This piece ties the motor of a model glider to its foam nose, which is 51 mm across at this point, and takes 0.76 N m of torque and a pull of some 30 N. The motor is 35 mm across and has four M3 holes, 25 mm apart across and 19 mm apart upright, and four 6 mm air windows at 12.5 mm radius on the diagonals; its shaft must point 1.5° to the right of the nose's axis, and a 50 mm spinner plate turns with it 1.5 mm ahead of this piece. Three leads in a 15 mm wide bundle leave above the motor, cooling air must come in through the windows and, behind the plate, from a 26 mm wide scoop below, to leave aft past the motor, and 3,000 are needed a year.

The motor gets warm and its pull must spread into soft foam, so I mould this in glass-filled nylon: a 3 mm plate with a ring behind it. The ring is 43 mm outside, which leaves 4 mm of foam around it at the front, and 22 mm long. Less its two notches it offers over 2,000 mm² for glue. Torque puts only 0.76 / 0.0215 = 35 N round it.

The side thrust is moulded in: seat and front face both slant 1.5°, so the plate stays 3 mm thick and the gap to the spinner plate stays even. With 1.5 mm there, screw heads can't stand proud, so the holes are countersunk from the front.

Four 6 mm vents line up with the motor's windows. The ring is notched 16 mm wide above for the leads and 24 mm below for the air. Inside it tapers from 39.2 to 38.6 mm, clear of the motor.

The part in build123d (millimetres):

```python
"""Firewall. Z runs aft from its front face, and Y down."""

import math
from build123d import *

HULL = [(52, 25.5, -25, 26.5, 0, 2, 0), (72, 31, -30, 37, 1, 2.05, 0.08), (95, 36, -34, 48, 3, 2.1, 0.17), (130, 41, -38, 61, 5, 2.2, 0.28),
        (180, 46, -42, 78, 8, 2.25, 0.39), (240, 50, -43, 93, 11, 2.3, 0.47), (300, 52, -42, 100, 13, 2.3, 0.5), (355, 52, -41, 100, 14, 2.35, 0.5),
        (450, 49, -39, 96, 16, 2.4, 0.48), (525, 44, -35, 91, 18, 2.4, 0.44), (600, 39, -30, 85, 20, 2.4, 0.4), (760, 30, -25, 75, 21, 2.4, 0.3),
        (850, 26, -23, 70, 21, 2.4, 0.24), (960, 23, -22, 67, 21, 2.5, 0.15), (1050, 21, -21, 66, 21, 2.7, 0.06), (1100, 20, -20, 61, 20, 2.8, 0.02),
        (1150, 17, -18, 49, 15, 3, 0), (1197, 12.5, -15, 38, 12, 3.2, 0), (1235, 8, -9, 30, 11, 3.3, 0), (1266, 4.5, -3, 24, 11, 3.4, 0)]
DRAFT = 1.5  # of the ring's notches
DUCT_W = 26
FIREWALL_T = 3
NOSE_D = 50
SIDE_THRUST = 1.5  # to the right, moulded into the firewall
VENT_R, VENT_D = 12.5, 6  # four vents, in line with the windows of the motor's foot
RING_D, RING_WALL, RING_L = 43, 2, 22
MOTOR_HOLES = [(12.5, 0), (-12.5, 0), (0, 9.5), (0, -9.5)]  # the 25 and 19 pattern of 35 mm outrunners
GUARD_W = 15


def tan(degrees):
    return math.tan(math.radians(degrees))


def block(x0, x1, y0, y1, z0, z1):
    return Solid.make_box(x1 - x0, y1 - y0, z1 - z0, Plane((x0, y0, z0)))


def outline(points, radius=0):
    """A flat face with these corners, rounded."""
    face = Face(Wire.make_polygon(points))
    face = face if face.normal_at().Z > 0 else Face(Wire.make_polygon(points[::-1]))
    return face.fillet_2d(radius, face.vertices()) if radius else face


def rectangle(x0, x1, y0, y1, radius=0):
    return outline([(x0, y0), (x1, y0), (x1, y1), (x0, y1)], radius)


def pocket(x0, x1, y0, y1, floor, mouth, radius=1, plane=Plane.XY):
    """A drafted pocket whose floor has these sizes."""
    grow = abs(mouth - floor) * tan(DRAFT)
    return Solid.make_loft([plane.offset(at) * rectangle(x0 - g, x1 + g, y0 - g, y1 + g, radius).outer_wire() for at, g in ((floor, 0), (mouth, grow))], ruled=True)


def rod(start, end, d, end_d=None):
    """A cylinder or cone from one point to another."""
    way = Vector(end) - Vector(start)
    plane = Plane(Vector(start), z_dir=way)
    return Solid.make_cone(d / 2, end_d / 2, way.length, plane) if end_d else Solid.make_cylinder(d / 2, way.length, plane)


def point(place, *at):
    return (place * Pos(*at)).position


MOTOR_SEAT = Pos(0, 0, FIREWALL_T) * Rot(0, SIDE_THRUST, 0)  # in the firewall


def firewall_room():
    """The inside of the ring, down to the motor's slanted seat."""
    inner = RING_D - 2 * RING_WALL
    return rod((0, 0, 0), (0, 0, FIREWALL_T + RING_L), inner - 0.4, inner + 0.2) - MOTOR_SEAT * block(-40, 40, -40, 40, -10, 0)


end, outer, face = FIREWALL_T + RING_L, RING_D / 2, MOTOR_SEAT * Pos(0, 0, -FIREWALL_T)
with BuildPart() as firewall:
    with BuildSketch(Plane.XZ):
        Polygon((5, -1), (NOSE_D / 2 - 0.2, -1), (HULL[0][1], FIREWALL_T - 1), (HULL[0][1], FIREWALL_T), (outer, FIREWALL_T), (outer - 0.25, end), (5, end), align=None)
    revolve(axis=Axis.Z)
    add([firewall_room(), face * block(-40, 40, -40, 40, -10, 0)], mode=Mode.SUBTRACT)
    # ways for the motor's leads above, and for the cooling air below
    for way, width, start in ((-1, GUARD_W + 1, 1), (1, DUCT_W - 2, 5)):
        add(Pos(0, way * outer, 0) * pocket(-width / 2, width / 2, -9, 9, FIREWALL_T + start, end + 1), mode=Mode.SUBTRACT)
    with PolarLocations(VENT_R, 4, 45):
        Cylinder(VENT_D / 2, 3 * FIREWALL_T, mode=Mode.SUBTRACT)
    for x, y in MOTOR_HOLES:
        add([Pos(point(MOTOR_SEAT, x, y, -0.6)) * rod((0, 0, -3), (0, 0, 2), 3.4), face * rod((x, y, -0.5), (x, y, 2.4), 7.8, 2)], mode=Mode.SUBTRACT)

result = firewall.part
```
